A submarine's thruster motor sits in a round pod, and this cap closes the front. It is unscrewed to reach the motor. Distances run aft from the front end of the pod's body.
- Body: 31 mm bore, M38 x 1.5 thread over the first 10 mm, then a 39.85 mm neck from 13 mm on.
- O-ring of 2 mm cord in the neck, from 16.5 to 19.2 mm, groove floor 36.8 mm across; it wants 20% squeeze.
- A holding band begins at 26 mm. Behind it the pod is 48 mm across.
- Cable gland on the axis: M12 x 1.5, thread 7 mm long.
- 49 kPa outside, fresh water.
- Two a year.

The cap must seal, screw on by hand and carry a gland. PVC turned in one piece does this, with all diameters on one axis.

The seal bore is 40 mm: 1.6 mm over the groove's floor, which squeezes the 2 mm cord by 20%. It is 12 mm long with a 0.8 mm lead-in, and wider than the M38 thread, so the O-ring meets smooth plastic only.

The end wall is 3 mm and lands on the body's front. As a plain disc held at 31 mm it carries 1.27 x 0.049 x (15.5/3)² = 1.7 MPa; even doubled for the hole that is little. A boss 18 mm across and 4 high brings the gland's thread to 7 mm.

Outside it is 48 mm, flush with the pod. It ends 2 mm short of the band, so the wall decides where it stops.

The part in CadQuery (millimetres):

```python
"""Pod nose. z runs aft from the outer face of the end wall, 3 mm ahead of the front of the pod's body; the boss stands at negative z.

Constants that end in _X are places along the boat, counted aft.
"""

import cadquery as cq

LEAD_IN = 0.5  # chamfer on the outer edges of the boss and the open end
RELIEF_W = 3
BRACKET_X = -4
BRACKET_SEAT_SPAN = 30  # the middle of the holding band lies half of this ahead of BRACKET_X
PYLON_T = 14
POD_D = 48
POD_NOSE_X = -55
PYLON_X = BRACKET_X - BRACKET_SEAT_SPAN / 2
POD_GAP = 2
POD_SEAL_D = 40
NOSE_WALL = 3
POD_THREAD = 38
POD_THREAD_L = 10
NOSE_BOSS_D, NOSE_BOSS_H = 18, 4
NOSE_L = PYLON_X - PYLON_T / 2 - POD_GAP - POD_NOSE_X
GLAND_D = 12

relief, land = NOSE_WALL + RELIEF_W, NOSE_WALL + POD_THREAD_L + 2
nose = (
    cq.Workplane("XZ")
    .moveTo(GLAND_D / 2, -NOSE_BOSS_H)
    .lineTo(NOSE_BOSS_D / 2 - LEAD_IN, -NOSE_BOSS_H)
    .lineTo(NOSE_BOSS_D / 2, -NOSE_BOSS_H + LEAD_IN)
    .lineTo(NOSE_BOSS_D / 2, 0)
    .lineTo(POD_D / 2 - 1.5, 0)
    .tangentArcPoint((POD_D / 2, 1.5), relative=False)
    .lineTo(POD_D / 2, NOSE_L - LEAD_IN)
    .lineTo(POD_D / 2 - LEAD_IN, NOSE_L)
    .lineTo(POD_SEAL_D / 2 + 0.8, NOSE_L)
    .lineTo(POD_SEAL_D / 2, NOSE_L - 0.8)
    .lineTo(POD_SEAL_D / 2, land)
    .lineTo(POD_THREAD / 2, land)
    .lineTo(POD_THREAD / 2, relief)
    .lineTo((POD_THREAD + 0.6) / 2, relief)
    .lineTo((POD_THREAD + 0.6) / 2, NOSE_WALL)
    .lineTo(GLAND_D / 2, NOSE_WALL)
    .close()
    .revolve(360, (0, 0, 0), (0, 1, 0))
)

result = nose
```
